Top end of an upright ball-screw slide. It joins the base, the screw bearings and the coupling housing. Datum: the base's top end face; y from the middle, z from the base's back.

- Base: M4 threads at y = ±45, z = 13 and y = ±27.5, z = 8.
- Bearing pair, 26 across, on the axis at z = 36, its upper end 2 mm above the datum. The plate must press on the outer ring only.
- Bearing block below, 0.3 mm short of the datum: M4 threads at y = ±15, z = 27 and 45.
- Locknut, 18 across, from 7 to 15 mm above the datum. Its socket needs a 24 mm bore; a key from the back must reach its set screws, 11 mm up.
- Coupling housing, standing on the plate: M4 screws at y = ±22, z = 28.5 and 43.5; 4 mm dowels at y = ±22, z = 36.
- A tool plate sweeps past at z = 58.
- Two spare M3 threads, 5 mm deep and 6.5 mm above the datum: one in the front at y = 6.5, one in the side at y = -51.5, z = 46. Whatever is screwed to the front must stand less than 2 mm proud.
- Load: 59 N hanging; 2,200 N upward if the table is driven onto its lower stop.
- 300 a year.

The 13 mm of thickness is a stack of three depths: 6.5 mm of bore for the locknut's socket, a 4.5 mm ledge, and a 2 mm pocket that takes the top of the bearing. The ledge is bored to 22 mm, so it bears on the outer ring alone. The block stands 0.3 mm back, so its four screws clamp the rings and not the two pieces.

That pocket is also the plate's pilot. The base screws have 0.5 mm of play and are tightened once the screw has found its line, so no dowels go into the base. It is milled from 6061-T6, with the pocket bored square to the seating face.

A groove 6 mm wide and 4 deep runs from the back edge to the axis for the set-screw key. The upward push tips the plate about its back edge: 2,200 × 36 / (2 × (13 + 8² / 13)) = 2.2 kN on each outer screw, or 250 N/mm². The front stops at z = 56, 2 mm behind the tool plate.

The part in CadQuery (millimetres):

```python
"""Z head plate. Its bearing is its pilot: it is tightened with the table run up to it.

x runs down from the plate's upper face, so the brief's datum, the base's top end face, lies at x = 13; y and z are the brief's.
"""

import math
import cadquery as cq

SIDES = (1, -1)
PITCH = {3: 0.5, 4: 0.7, 5: 0.8, 6: 1.0}
CLEARANCE = {3: 3.4, 4: 4.5, 5: 5.5, 6: 6.6}
COUNTERBORE = {3: 6.5, 4: 8, 5: 9.5, 6: 11}
DRILL_POINT = 140
LEAD_IN = 0.5
DOWEL_D = 4
DOWEL_DRILL = 3.9
DOWEL_DEPTH = 6.5
LOCKNUT_AT, LOCKNUT_LENGTH = 52, 8  # ZM10, locked by two radial set screws
SPACER_AT = LOCKNUT_AT + LOCKNUT_LENGTH
SPACER_LENGTH = 5
BEARING_AT = SPACER_AT + SPACER_LENGTH
BEARING_D = 26
SHOULDER_D = 22  # bears on the outer rings only
PLATE_SINK = 4.5
Z_HALF, Z_AXIS, Z_MOTOR_FACE = 51.5, 36, -54
Z_FRONT = 56
Z_HEAD = 13
SPANNER_BORE, SPANNER_DEPTH, KEY_GROOVE, KEY_GROOVE_DEPTH = 24, 6.5, 6, 4  # for the locknut's socket, and the key of its set screws
Z_PORTS = [(45, 13), (27.5, 8)]
Z_BLOCK_BOLT = (15, 9)
Z_CORNER = 3
Z_SPARE_HOLE = 13
HOUSING_BOLT = (22, 7.5)


def square(across, up):
    """Four places round the screw's axis."""
    return [(a * across, Z_AXIS + b * up) for a in SIDES for b in SIDES]


def cutter(profile):
    """A round hole through (diameter, depth), down from the origin."""
    points = [(0, 0), *[(d / 2, -depth) for d, depth in profile]]
    return cq.Workplane("XZ").polyline(points).close().revolve(360, (0, 0, 0), (0, 1, 0))


def drill_point(d, depth):
    return [(d, depth), (0, depth + d / 2 / math.tan(math.radians(DRILL_POINT / 2)))]


def tapped(size, depth):
    """A blind thread, drilled three pitches deeper."""
    core = size - PITCH[size]
    return cutter([(size, 0), (size, depth), (core, depth), *drill_point(core, depth + 3 * PITCH[size])])


plate = (
    cq.Workplane("XY")
    .box(Z_HEAD, 2 * Z_HALF, Z_FRONT, centered=(False, True, False))
    .edges("|X and >Z")
    .chamfer(Z_CORNER)
)

# A stepped bore, with a lead-in at each end
bearing_seat = Z_HEAD - (Z_HEAD - Z_MOTOR_FACE - BEARING_AT)
bore = (
    cq.Workplane("XY", origin=(0, 0, Z_AXIS))
    .polyline([
        (0, 0),
        (0, SPANNER_BORE / 2 + LEAD_IN),
        (LEAD_IN, SPANNER_BORE / 2),
        (SPANNER_DEPTH, SPANNER_BORE / 2),
        (SPANNER_DEPTH, SHOULDER_D / 2),
        (bearing_seat, SHOULDER_D / 2),
        (bearing_seat, BEARING_D / 2),
        (Z_HEAD - LEAD_IN, BEARING_D / 2),
        (Z_HEAD, BEARING_D / 2 + LEAD_IN),
        (Z_HEAD, 0),
    ])
    .close()
    .revolve(360, (0, 0, 0), (1, 0, 0))
)
key_groove = cq.Workplane("XY").box(KEY_GROOVE_DEPTH, KEY_GROOVE, Z_AXIS, centered=(False, True, False))
plate = plate.cut(bore).cut(key_groove)

# Screw holes from the upper face
upper_face = cq.Workplane(cq.Plane(origin=(0, 0, 0), xDir=(0, -1, 0), normal=(-1, 0, 0)))
ports = [(side * y, z) for y, z in Z_PORTS for side in SIDES]
plate = (
    plate.copyWorkplane(upper_face)
    .pushPoints(ports + square(*Z_BLOCK_BOLT))
    .cboreHole(CLEARANCE[4], COUNTERBORE[4], PLATE_SINK)
)
plate = plate.copyWorkplane(upper_face).pushPoints(square(*HOUSING_BOLT)).hole(4)

dowel_hole = cutter([
    (DOWEL_D + 2 * LEAD_IN, 0), (DOWEL_D, LEAD_IN), (DOWEL_D, DOWEL_DEPTH),
    (DOWEL_DRILL, DOWEL_DEPTH), *drill_point(DOWEL_DRILL, DOWEL_DEPTH + 0.6),
]).rotate((0, 0, 0), (0, 1, 0), -90)
for side in SIDES:
    plate = plate.cut(dowel_hole.translate((0, side * HOUSING_BOLT[0], Z_AXIS)))

spare_hole = tapped(3, 5)
plate = plate.cut(spare_hole.translate((Z_HEAD / 2, Z_SPARE_HOLE / 2, Z_FRONT)))
plate = plate.cut(spare_hole.rotate((0, 0, 0), (1, 0, 0), 90).translate((Z_HEAD / 2, -Z_HALF, Z_FRONT - 10)))

result = plate
```
